- Turns a servo's angle sensor with the output shaft. Any lost motion here becomes a position error.
- Datum: the sensor's face, z = 0, on the common axis.
- Sensor end: a slot 1.1 mm wide and 2.6 mm long, 1.8 mm deep from z = 0 downward.
- Shaft end: a slot of the same width and length, at right angles to the first, open at z = 5.1 and closed at 7.1 mm.
- Between them it passes through a fixed hole 2.4 mm across at its narrowest, without rubbing.
- The two axes may be slightly out of line, and the sensor can't take side load.
- Load: the sensor's own drag. Travel: 90 degrees each way at most.
- 60,000 a year.

Slightly offset axes and no side load call for an Oldham-type link: two blades at right angles, each free to slide along its slot. The blades are 2.1 mm long in slots of 2.6 mm, so they can shift by 0.25 mm either way.

Across the slot there must be no play. Each blade is 0.9 mm thick with two round ribs of 1.19 mm, which the 1.1 mm slots squeeze by 0.09 mm. Acetal gives way there without cracking and slides easily.

The body between the blades is 4.8 mm long and 2.2 mm across, which leaves 0.1 mm all round in the hole. It stops 0.3 mm short of the shaft's slot, so the shaft can't press on the sensor.

It's injection moulded. The body is thickest at its middle, where the mould parts, and tapers toward both ends.

The part in OpenSCAD (millimetres):

```openscad
// Coupler. Here z = 0 is the middle of the body, 2.4 above the sensor's face; the shaft's end is up.

$fn = 96;

WALL = 1.0;
DRAFT = 0.5;
SLOPE = tan(DRAFT);
DECK = 15.5;
DECK_UNDER = DECK - WALL;
SEAM_BREAK = 0.15;
OUTPUT_Z = 17.5;
LOWER_BEARING = [4, 7, 2];  // MR74
RING_RELIEF = 0.1;
COUPLER_D = 2.2;
BLADE_T = 0.9;
BLADE_L = 1.8;
SLOT_W = 1.1;
SLOT_ROOM = 0.3;
CRUSH_PITCH = 0.9;
CRUSH = 0.09;  // ribs on each blade take up all play in its slot
COUPLER_L = OUTPUT_Z + LOWER_BEARING[2] + RING_RELIEF - SLOT_ROOM - DECK_UNDER;
eps = 0.01;

half = COUPLER_L / 2;

// The body, drafted both ways from its middle.
module body() {
    r = COUPLER_D / 2;
    r_end = r - half * SLOPE;
    rotate_extrude()
        polygon([[0, -half], [r_end, -half], [r, 0], [r_end, half], [0, half]]);
}

// A round rib with a chamfered tip.
module rib() {
    r = (SLOT_W + CRUSH) / 2;
    rotate_extrude()
        polygon([
            [0, -eps], [r, -eps], [r, BLADE_L - SEAM_BREAK],
            [r - SEAM_BREAK, BLADE_L], [0, BLADE_L]
        ]);
}

// The flat web between the ribs, with the same chamfer along its tip.
module web() {
    t = BLADE_T / 2;
    rotate([90, 0, 90])
        linear_extrude(height = CRUSH_PITCH, center = true)
            polygon([
                [-t, -eps], [t, -eps], [t, BLADE_L - SEAM_BREAK],
                [t - SEAM_BREAK, BLADE_L], [SEAM_BREAK - t, BLADE_L],
                [-t, BLADE_L - SEAM_BREAK]
            ]);
}

// A blade along x that stands on z = 0.
module blade() {
    web();
    for (side = [-1, 1])
        translate([side * CRUSH_PITCH / 2, 0, 0])
            rib();
}

union() {
    body();
    translate([0, 0, half])
        rotate([0, 0, 90])
            blade();
    mirror([0, 0, 1])
        translate([0, 0, half])
            blade();
}
```
